A bought air cylinder needs a mounting block on its flat top, 25 mm wide. The same block must hold the cylinder's position switch.

Datum: a point on the top's centreline; x runs along the cylinder. The top has M3 threads at (0, ±9), 5.6 mm deep, and two 3 mm pins at (−6.5, −9) and (6.5, 9), 2 mm proud. Cheeks stand on both sides, 25 mm apart. Each brings two M4 screws at x = ±5, 5 mm above the top, reaching 6 mm inward.

The switch is 4 mm round and 17 mm long. It lies on the cylinder along the centreline, and must slide for setting, then lock.

The cylinder pushes 155 N along x, 10 mm below its top, at worst 27.5 mm off centre. Free height is 24 mm. 240 a year.

The off-centre push twists the block on the cylinder with 155 × 27.5 = 4.3 N m. At the M3 screws, 18 mm apart, that makes 4263 / 18 + 78 = 315 N. At 2.5 kN of preload and 0.15 friction each holds 375 N, which is a thin margin. The pins back it up: 22.2 mm apart, they would take up to 260 N each alone.

I mill the block from 6061-T6, 20 × 25 × 10 mm, and anodise it. It fills the space between the cheeks. The M3 heads sit in 3 mm notches, flush with the top, and leave 7 mm of metal below. An M3x12 then has 5 mm of thread.

A 4.4 mm square groove runs right through the underside, so the switch slides along the cylinder's wall. An M3 set screw from above locks it. The M4 threads are 7.2 mm deep from each side. The pin holes are 3.1 mm wide and 2.2 mm deep, so the block seats on its face.

The part in FreeCAD (millimetres):

```python
"""Cylinder lug. Stands on the cylinder's pins at z = 0, takes the cheeks' screws, and holds the switch on the cylinder's wall."""

import FreeCAD as App
import Part
from FreeCAD import Vector

SMALL_EDGE = 0.3
CLEARANCE = {3: 3.4, 4: 4.5, 5: 5.5, 6: 6.6}
COUNTERBORE = {3: 6, 4: 7.5, 5: 9, 6: 11}
CHEEK_W = 20
LUG_SCREW_PITCH = 10
LUG_THREAD = 7.2
BODY_W = 25
MOUNT_PITCH = 18
MOUNT_PIN_PITCH = 13
MOUNT_SCREWS = [(0, side * MOUNT_PITCH / 2) for side in (-1, 1)]
MOUNT_PINS = [(side * MOUNT_PIN_PITCH / 2, side * MOUNT_PITCH / 2) for side in (-1, 1)]
LUG_H = 10
LUG_SCREWS = [side * LUG_SCREW_PITCH / 2 for side in (-1, 1)]
LUG_NOTCH, LUG_PIN_HOLE, LUG_PIN_DEPTH = 3, 3.1, 2.2
SWITCH_GROOVE = 4.4


def on_both_sides(x, z):
    """Places on the two side faces of a cylinder or its lug, looking out."""
    return [(Vector(x, side * BODY_W / 2, z), Vector(0, side, 0)) for side in (-1, 1)]


def notch(side):
    """Round-ended notch in the top, open to one side face."""
    r, z = COUNTERBORE[3] / 2, LUG_H - LUG_NOTCH
    inner, outer = MOUNT_PITCH / 2, BODY_W / 2
    start = Vector(-side * r, side * inner, z)
    end = Vector(side * r, side * inner, z)
    arc = Part.Arc(start, Vector(0, side * (inner - r), z), end).toShape()
    sides = Part.makePolygon([end, Vector(side * r, side * outer, z), Vector(-side * r, side * outer, z), start])
    return Part.Face(Part.Wire([arc] + sides.Edges)).extrude(Vector(0, 0, LUG_NOTCH))


lug = Part.makeBox(CHEEK_W, BODY_W, LUG_H, Vector(-CHEEK_W / 2, -BODY_W / 2, 0))
lug = lug.cut(Part.makeBox(CHEEK_W, SWITCH_GROOVE, SWITCH_GROOVE, Vector(-CHEEK_W / 2, -SWITCH_GROOVE / 2, 0)))
for side in (-1, 1):
    lug = lug.cut(notch(side))  # the heads of the cylinder's screws lie flush

lug = lug.cut(Part.makeCylinder(3 / 2, LUG_H))  # M3, for the switch's set screw
for x, y in MOUNT_SCREWS:
    lug = lug.cut(Part.makeCylinder(CLEARANCE[3] / 2, LUG_H, Vector(x, y, 0)))

for x, y in MOUNT_PINS:
    lug = lug.cut(Part.makeCylinder(LUG_PIN_HOLE / 2, LUG_PIN_DEPTH, Vector(x, y, 0)))
    lug = lug.cut(Part.makeCone(LUG_PIN_HOLE / 2 + SMALL_EDGE, LUG_PIN_HOLE / 2, SMALL_EDGE, Vector(x, y, 0)))

for x in LUG_SCREWS:
    for place, out in on_both_sides(x, LUG_H / 2):
        lug = lug.cut(Part.makeCylinder(4 / 2, LUG_THREAD, place, out * -1))  # M4

result = lug.removeSplitter()
Part.show(result)
```
